- Front end shield of a servo motor: it bolts the motor to the machine and carries the front bearing.
- Datum: mounting face, distances rearward.
- Machine: 140 mm square flange; 110 j6 pilot for a seat 5 mm deep; four 11 mm holes on a 165 mm circle, bolted from behind; four M8 threads on a 130 mm circle, from the front.
- Shaft seal 30 × 42 × 7, fitted from the front.
- Bearing 30 × 72 × 19, from 12 to 31 mm, floating, with a 2.5 mm wave spring in front of it.
- Motor housing: 137 mm square, corners hollowed from 45 mm off both centre lines to clear the mounting bolts, face at 17 mm, bore 122.4 mm. Four M6 tie bolts at (±59.5, ±36) reach to 7 mm.
- Stator end turns start at 28 mm and lie beyond a radius of 45 mm as far back as 34 mm.
- Loads: 1,400 N radial at the bearing, 100 N m, 8 kN per tie bolt when warm.
- Coolant and dust, IP65.
- 2,500 a year.

One piece has to align machine, bearing and housing, so the pilot, the bearing seat and the housing spigot are all turned on it. I cast it in A356 in a gravity die, which suits the thick hub, and leave 1.5 mm of stock on the turned faces.

The bearing hub is 84 mm outside, 6 mm of wall round the bearing. It ends at 32 mm and passes inside the end turns with 3 mm to spare. An 8 mm web joins it to the spigot ring, stiffened by eight 5 mm ribs.

The spigot is 7 mm long and held to js6, because it centres the rotor in the stator. It carries an O-ring of 2 mm cord. The tie bolt threads are 11.5 mm deep and blind, so they open no leak to the mounting face. Each mounting hole has an 18 mm spot face, since the flange's back is left as cast. The outer corners are trimmed to a 186 mm circle.

CAD program (CadQuery, mm):

```python
"""Flange shield."""

from math import cos, radians, sin, tan
import cadquery as cq

PITCH = {2.5: 0.45, 3: 0.5, 4: 0.7, 5: 0.8, 6: 1, 8: 1.25}
TAP_DRILL = {2.5: 2.05, 3: 2.5, 4: 3.3, 5: 4.2, 6: 5, 8: 6.8}
CAST_DRAFT, CAST_STOCK = 2, 1.5  # gravity die castings
SHIELD_PLAY = 0.01  # the shield centres the rotor, so its spigot fits the housing H7/js6
FLANGE_W, FLANGE_T, FLANGE_CORNER_D, FLANGE_CORNER_R, FLANGE_PARTING = 140, 15, 186, 6, 6
PILOT_D, PILOT_H, PILOT_RECESS_D = 110, 3.5, 100
MOUNT_PCD, MOUNT_D, MOUNT_SPOT_D, MOUNT_SPOT_DEPTH = 165, 11, 18, 1
FACE_PCD, FACE_THREAD = 130, (8, 11)  # four M8 for face mounting, as (size, depth)
FLANGE_BOSS_D = 149
FLANGE_WEB, FLANGE_HUB_D, FLANGE_HUB_END, FLANGE_RIBS, RIB_T, RIB_TOP = 8, 84, 32, 8, 5, 20
SPIGOT_L, SPIGOT_BORE = 7, 112
FRONT_SEAL, FRONT_SEAL_AT = (30, 42, 7), 0.5  # DIN 3760, as (bore, outside, width)
FRONT_BEARING, FRONT_BEARING_AT = (30, 72, 19), 12  # 6306, floating
WAVE_SPRING = (61, 71, 2.5)
HOUSING_AT = 17
HOUSING_W = 137
TIE_X, TIE_Y = 59.5, 36
TIE_THREAD = (6, 11.5)
FRONT_BORE = 122.4
SEAT_FIT = 0.01


def polar(radius, angle):
    return radius * cos(radians(angle)), radius * sin(radians(angle))


def circle_of(pcd, count, start=0):
    return [polar(pcd / 2, start + 360 * k / count) for k in range(count)]


def corners(x, y):
    return [(x, y), (-x, y), (-x, -y), (x, -y)]


def lean(height, angle=CAST_DRAFT):
    return height * tan(radians(angle))


def corner_arc(before, corner, after):
    """Start, middle and end of the radius at a corner (u, v, radius)."""
    p = cq.Vector(*corner[:2])
    a, b = (cq.Vector(*before[:2]) - p).normalized(), (cq.Vector(*after[:2]) - p).normalized()
    angle, radius = a.getAngle(b) / 2, corner[2]
    return p + a * (radius / tan(angle)), p + (a + b).normalized() * (radius * (1 / sin(angle) - 1)), p + b * (radius / tan(angle))


def half(points):
    """A round piece from its half section, through (radius, z) or (radius, z, corner radius)."""
    section = cq.Workplane("XZ").moveTo(*points[0])
    for before, p, after in zip(points, points[1:], points[2:] + points[:1]):
        if len(p) == 3:
            start, middle, end = corner_arc(before, p, after)
            section = section.lineTo(start.x, start.y).threePointArc((middle.x, middle.y), (end.x, end.y))
        else:
            section = section.lineTo(*p)
    return section.close().revolve(360, (0, 0, 0), (0, 1, 0))


def drilled_depth(size, depth):
    return depth + 2 * PITCH[size]


def tapped_holes(plane, points, size, depth):
    """Blind threads at their major diameter, over their tapping holes."""
    core, deep = TAP_DRILL[size] / 2, drilled_depth(size, depth)
    hole = half([(0, 0), (size / 2, 0), (size / 2, -depth), (core, -depth), (core, -deep), (0, -deep - lean(core, 20))]).val()
    return cq.Workplane(plane).pushPoints(points).eachpoint(lambda place: hole.moved(place), True)


def front(z=0):
    """A plane that looks toward the drive end, with x as the piece's."""
    return cq.Plane(origin=(0, 0, z), xDir=(1, 0, 0), normal=(0, 0, -1))


def oring_groove(diameter, middle, cord):
    """The groove in a spigot, as (bottom radius, from, to): the cord is squeezed by a fifth."""
    return diameter / 2 - 0.8 * cord, middle - 0.7 * cord, middle + 0.7 * cord


def groove(bottom, start, end, mouth):
    return half([(bottom, start), (mouth, start), (mouth, end), (bottom, end)])


TIE_HOLES = corners(TIE_X, TIE_Y)
FRONT_SPIGOT_R, FRONT_SPIGOT_END = (FRONT_BORE - SHIELD_PLAY) / 2, HOUSING_AT + SPIGOT_L
FRONT_GROOVE = oring_groove(FRONT_BORE, HOUSING_AT + 3.4, 2)
SPRING_AT, SEAL_FLOOR = FRONT_BEARING_AT - WAVE_SPRING[2], FRONT_SEAL_AT + FRONT_SEAL[2]
FRONT_SEAT_R, FLANGE_THROAT_R = FRONT_BEARING[1] / 2 + SEAT_FIT, 18  # H7
FLANGE_CORE_R, FLANGE_CORE_WAIST = FLANGE_THROAT_R - CAST_STOCK, SEAL_FLOOR + 1
FLANGE_SPIGOT = [(FRONT_SPIGOT_R - 0.6, FRONT_SPIGOT_END), (FRONT_SPIGOT_R, FRONT_SPIGOT_END - 0.6), (FRONT_SPIGOT_R, HOUSING_AT)]
FLANGE_SEAT = [(FRONT_SEAT_R + 0.8, FLANGE_HUB_END), (FRONT_SEAT_R, FLANGE_HUB_END - 0.8), (FRONT_SEAT_R, SPRING_AT), (FLANGE_THROAT_R, SPRING_AT)]
FLANGE_SEAL_SEAT = [(FRONT_SEAL[1] / 2 + 0.4, 0), (FRONT_SEAL[1] / 2, 1), (FRONT_SEAL[1] / 2, SEAL_FLOOR), (FLANGE_THROAT_R, SEAL_FLOOR)]
FLANGE_PILOT = [(PILOT_D / 2 - 0.6, -PILOT_H), (PILOT_D / 2, 0.6 - PILOT_H), (PILOT_D / 2, 0)]


def cast_flange_shield():
    """The casting, with stock on the faces that are turned."""
    s, hub, rim = CAST_STOCK, FLANGE_HUB_D / 2, SPIGOT_BORE / 2
    plate = cq.Sketch().rect(FLANGE_W, FLANGE_W).circle(FLANGE_CORNER_D / 2, mode="i").vertices().fillet(FLANGE_CORNER_R)
    boss = cq.Sketch().rect(HOUSING_W, HOUSING_W).circle(FLANGE_BOSS_D / 2, mode="i")
    casting = (
        cq.Workplane("XY", origin=(0, 0, FLANGE_PARTING))
        .placeSketch(plate)
        .extrude(FLANGE_T - FLANGE_PARTING, taper=CAST_DRAFT)
        .union(cq.Workplane(front(FLANGE_PARTING)).placeSketch(plate).extrude(FLANGE_PARTING + s, taper=CAST_DRAFT))
        .union(cq.Workplane("XY", origin=(0, 0, FLANGE_T)).placeSketch(boss).extrude(HOUSING_AT + s - FLANGE_T, taper=CAST_DRAFT))
    )
    # pilot, spigot and bearing hub
    pilot, spigot = PILOT_D / 2 + s, FRONT_SPIGOT_R + s
    casting = casting.union(
        half([(0, -PILOT_H - s), (pilot, -PILOT_H - s), (pilot + 0.2, -s, 1.5), (pilot + 3, -s), (spigot + 3, HOUSING_AT + s), (spigot + 0.3, HOUSING_AT + s, 1.5),
              (spigot, FRONT_SPIGOT_END + s), (hub + 2, FRONT_SPIGOT_END + s), (hub + 2, FLANGE_HUB_END + s), (0, FLANGE_HUB_END + s)])
    )
    casting = casting.cut(half([(hub - 0.1, FLANGE_HUB_END + 3), (hub + 0.8, FLANGE_WEB, 3), (rim - 0.9, FLANGE_WEB, 3), (rim, FLANGE_HUB_END + 3)]))
    ribs = (
        cq.Workplane("XY", origin=(0, 0, FLANGE_WEB - 1))
        .polarArray((hub + rim) / 2, 0, 360, FLANGE_RIBS)
        .rect(rim - hub + 3, RIB_T)
        .extrude(RIB_TOP - FLANGE_WEB + 1, taper=CAST_DRAFT)
    )
    casting = casting.union(ribs)
    # cored recess and bore
    return casting.cut(
        half([(0, -6), (PILOT_RECESS_D / 2 + 0.5, -6), (PILOT_RECESS_D / 2 - 0.5, 0, 1.5), (FRONT_SEAL[1] / 2 - s, 0), (FRONT_SEAL[1] / 2 - s - 0.3, SEAL_FLOOR - s, 1.5),
              (FLANGE_CORE_R + 0.2, SEAL_FLOOR - s), (FLANGE_CORE_R, FLANGE_CORE_WAIST), (FLANGE_CORE_R + 0.2, SPRING_AT + s), (FRONT_SEAT_R - s - 0.8, SPRING_AT + s, 1.5),
              (FRONT_SEAT_R - s, FLANGE_HUB_END + 3), (0, FLANGE_HUB_END + 3)])
    )


housing_face = cq.Workplane("XY", origin=(0, 0, HOUSING_AT))
shield = (
    cast_flange_shield()
    .cut(half([(0, -9), (0, -PILOT_H), *FLANGE_PILOT, (99, 0), (99, -9)]))
    .cut(half([(0, 40), (0, FLANGE_HUB_END), (45, FLANGE_HUB_END), (45, FRONT_SPIGOT_END), *FLANGE_SPIGOT, (99, HOUSING_AT), (99, 40)]))
    .cut(half([(0, FLANGE_HUB_END), *FLANGE_SEAT, *reversed(FLANGE_SEAL_SEAT), (0, 0)]))
    .cut(groove(*FRONT_GROOVE, 65))
    .copyWorkplane(housing_face)
    .pushPoints(circle_of(MOUNT_PCD, 4, 45))
    .cboreHole(MOUNT_D, MOUNT_SPOT_D, HOUSING_AT - FLANGE_T + MOUNT_SPOT_DEPTH)
    .cut(tapped_holes(housing_face.plane, TIE_HOLES, *TIE_THREAD))
    .cut(tapped_holes(front(), circle_of(FACE_PCD, 4, 45), *FACE_THREAD))
)

result = shield
```
